Pulling a magnet off the outside of an aluminium hull must open a reed switch inside. This part holds the switch near the wall, on a rod of the removable electronics tray.

1. Datum: the hull's axis. The rod is parallel to it, 7.94 mm in diameter, with its centre 80 mm out.
2. The reed switch is a cylinder, 6 mm in diameter and 26 mm long. It lies parallel to the rod, on the same radius, with its centre 91 mm out.
3. The tray slides in through a bore of 196 mm diameter, with the switch in place.
4. The switch weighs 3 g; its two leads leave at its ends. It must not creep along or turn about the rod.
5. The place is dry. One vehicle a year, one switch in it.

Rod and switch are 11 mm apart, so one small link with two parallel holes does the job. Its outline is a taut line round two circles: 7 mm radius at the rod and 5.5 mm at the switch.

The bore decides the outer end. The link reaches 91 + 5.5 = 96.5 mm from the axis, and the bore's radius is 98 mm, which leaves 1.5 mm when the tray slides in. About 2.4 mm of wall remains round the switch.

The holes are 8.24 and 6.3 mm, 0.3 mm over what they hold. That is a thin gap for glue, which stops the link from turning or creeping on the smooth rod. It is 16 mm long, so 5 mm of the switch stands free at each end for the leads.

PA12 from the powder printer suits a single piece and, being non-magnetic, leaves the field alone.

CAD program (CadQuery, mm):

```python
"""Reed clip. Holds the reed switch on a rod of the tray, under the magnet outside the hull.
The origin lies on the rod's axis, 80 mm from the hull's, at the middle of the clip's length; X runs outward to the switch, Z along the rod."""

import math
import cadquery as cq

ROD_CIRCLE = 80
ROD_D = 7.938
REED_CIRCLE = 91


def sin(angle):
    return math.sin(math.radians(angle))


def cos(angle):
    return math.cos(math.radians(angle))


def belt(wheels):
    """The taut line round circles (x, y, radius), listed anticlockwise."""
    def leaving(a, b):
        x, y = b[0] - a[0], b[1] - a[1]
        return math.degrees(math.atan2(y, x) - math.acos((a[2] - b[2]) / math.hypot(x, y)))

    def on(wheel, angle):
        return (wheel[0] + wheel[2] * cos(angle), wheel[1] + wheel[2] * sin(angle))

    line = cq.Workplane("XY").moveTo(*on(wheels[0], leaving(wheels[-1], wheels[0])))
    for k, wheel in enumerate(wheels):
        following = wheels[(k + 1) % len(wheels)]
        first, last = leaving(wheels[k - 1], wheel), leaving(wheel, following)
        line = line.threePointArc(on(wheel, first + (last - first) % 360 / 2), on(wheel, last))
        line = line.lineTo(*on(following, last))
    return line.close()


reach = REED_CIRCLE - ROD_CIRCLE
result = (
    belt([(0, 0, 7), (reach, 0, 5.5)])
    .extrude(8, both=True)
    .faces(">Z")
    .workplane(origin=(0, 0, 0))
    .pushPoints([(0, 0)])
    .hole(ROD_D + 0.3)
    .pushPoints([(reach, 0)])
    .hole(6.3)
)
```
